On the right leg of a powered knee brace, this part carries the lower strap's stud beside the calf shell, and limits how far the shell tilts on the brace's arm.

Datum: the tilt pivot's axis, x forward, y up, heights outward from the shell's flat side.

- Pivot: a 6 mm bush.
- Stud: 9 mm neck at x −2, y −64, its foot at height 10. An M4 screw from inside the shell pulls it down. A cord pulls the neck sideways with up to 75 N, 2.8 mm above the foot.
- Arm: fills heights 8 to 12 around the pivot. Just behind it the arm bends toward the leg: over x −29, y −20 its underside is at height 6, and at full tilt at 4. Its lower edge runs at y −19 to −22.
- A 3 mm pin in the arm, at x −3.6, y −7.7, reaches down to height 4. It must allow 10° of tilt each way, then stop the empty shell.

It works in rain and mud. We need 2,000 a year.

The part must pass under the arm and come out below it to hold the stud. A 2 mm moulded plate in glass-filled nylon does both. Its face lies at height 3 under the arm and climbs to 10 between y −30 and −46. At full tilt the arm's edge reaches about y −25, so the step stays clear. The plate lies as low as 3 because of the arm's bend, which then passes 1 mm over its rear corner.

A boss with a 6.2 mm bore rises round the bush to 0.2 mm from the arm. Beside it, a slot takes the pin: 2 × 8.5 × sin 10° + 3 = 6 mm long.

Under the stud, a post for the screw and a 16 mm ring around it stand on the shell. The cord tips them with 75 × 12.8 mm = 0.96 N m, which asks 0.96 / 0.008 = 120 N of the screw. Post and ring are separate thin walls, because a solid 16 mm lump would sink as it cools. Bosses and slot are drafted along the pivot's axis, so the tool needs no slides for them.

CAD program (FreeCAD, mm):

```python
"""Side link R. The origin is on the knee's axis, in the arm's outer face: the tilt pivot stands at PIVOT, and the shell's flat side is at z = CALF_SHELL_Z."""

import math
import FreeCAD as App
import Part
from FreeCAD import Vector

TILT_RANGE = 10
PIVOT = (-83, -76)
LOW_STUD = (-85, -140)
ARM_T = 4
CALF_SHELL_Z = -12
BUSH_R = 3
LINK_T, LINK_Z, LINK_RAMP, LINK_END_R = 2, (-9, -2), (-106, -122), 20
TILT_PIN_R, TILT_PIN_ANGLE, TILT_PIN_D = 8.5, 245, 3  # the radius and angle are from the pivot
LINK_EDGE = [(-106, -135), (-110, -120), (-113, -97), (-94, -67), (-74, -64), (-75, -96), (-70, -124)]


def tan(angle):
    return math.tan(math.radians(angle))


def outline(points):
    """A face through (point, corner radius)."""
    bends = []
    for k, (p, r) in enumerate(points):
        u = (points[k - 1][0] - p).normalize()
        v = (points[(k + 1) % len(points)][0] - p).normalize()
        half = u.getAngle(v) / 2
        start, end = (p + w * (r / math.tan(half)) for w in (u, v))
        middle = p + (u + v).normalize() * (r / math.sin(half) - r)
        bends.append((start, middle, end, r))
    edges = []
    for k, (start, middle, end, r) in enumerate(bends):
        edges.append(Part.LineSegment(bends[k - 1][2], start).toShape())
        if r:
            edges.append(Part.Arc(start, middle, end).toShape())
    return Part.Face(Part.Wire(edges))


def cone(at, r0, r1, z0, z1):
    return Part.makeCone(r0, r1, z1 - z0, Vector(at[0], at[1], z0))


def drafted(x0, x1, y0, y1, z0, z1, draft):
    """A rectangle's prism from z0 to z1 whose sides lean in by the draft (out, if it is negative)."""
    by = (z1 - z0) * tan(draft)
    low = [Vector(x, y, z0) for x, y in corners(x0, x1, y0, y1)]
    high = [Vector(x, y, z1) for x, y in corners(x0 + by, x1 - by, y0 + by, y1 - by)]
    walls = [[low[k - 1], low[k], high[k], high[k - 1]] for k in range(4)]
    faces = [Part.Face(Part.makePolygon(ring + ring[:1])) for ring in (low, high, *walls)]
    return Part.Solid(Part.Shell(faces))


def corners(x0, x1, y0, y1):
    return [(x0, y0), (x1, y0), (x1, y1), (x0, y1)]


TILT_PIN_AT = (App.Placement(Vector(PIVOT[0], PIVOT[1], 0), App.Rotation(Vector(0, 0, 1), TILT_PIN_ANGLE))
               * App.Placement(Vector(TILT_PIN_R, 0, 0), App.Rotation()))


def link_side(lift):
    """The link seen from behind: it steps out below the arm. All that lies under its face, less the lift."""
    (high, low), (z0, z1) = LINK_RAMP, LINK_Z
    side = [(-50, z0 - lift, 0), (high, z0 - lift, 12), (low, z1 - lift, 12), (-175, z1 - lift, 0), (-175, -30, 0), (-50, -30, 0)]
    return outline([(Vector(-135, y, z), r) for y, z, r in side]).extrude(Vector(90, 0, 0))


def link_prism():
    x, y = LOW_STUD
    edge = outline([(Vector(*at, -16), r) for at, r in zip(LINK_EDGE, (0, 60, 10, 12, 8, 60, 0))])
    end = Part.makeCylinder(LINK_END_R, 16, Vector(x, y, -16))
    return edge.extrude(Vector(0, 0, 16)).fuse(end).removeSplitter()


def link_bosses():
    hollow = cone(LOW_STUD, 8, 8.2, CALF_SHELL_Z, LINK_Z[1] - 1).cut(cone(LOW_STUD, 6.2, 6, CALF_SHELL_Z, LINK_Z[1] - 1))
    tilt_boss = drafted(-5, 3.4, -4.6, 4.6, LINK_Z[0] - 1, -ARM_T - 0.2, 1)
    return [hollow, cone(LOW_STUD, 3.9, 4.1, CALF_SHELL_Z, LINK_Z[1] - 1), cone(PIVOT, 5.2, 5.1, LINK_Z[0] - 1, -ARM_T - 0.2),
            tilt_boss.transformed(TILT_PIN_AT.toMatrix())]


def tilt_slot():
    """The arm's pin meets its ends."""
    reach = TILT_PIN_R * math.sin(math.radians(TILT_RANGE)) + TILT_PIN_D / 2
    return drafted(-1.9, 1.7, -reach, reach, CALF_SHELL_Z, 0, -0.5).transformed(TILT_PIN_AT.toMatrix())


def make_side_link():
    link = link_prism().common(link_side(0))
    link = link.cut(link_side(LINK_T))
    link = link.multiFuse(link_bosses()).removeSplitter()
    link = link.cut(tilt_slot())
    link = link.cut(Part.makeCylinder(BUSH_R + 0.1, -CALF_SHELL_Z, Vector(PIVOT[0], PIVOT[1], CALF_SHELL_Z)))
    link = link.cut(cone(LOW_STUD, 2.3, 2.15, CALF_SHELL_Z, 0))
    return link.removeSplitter()


result = make_side_link()
Part.show(result)
```
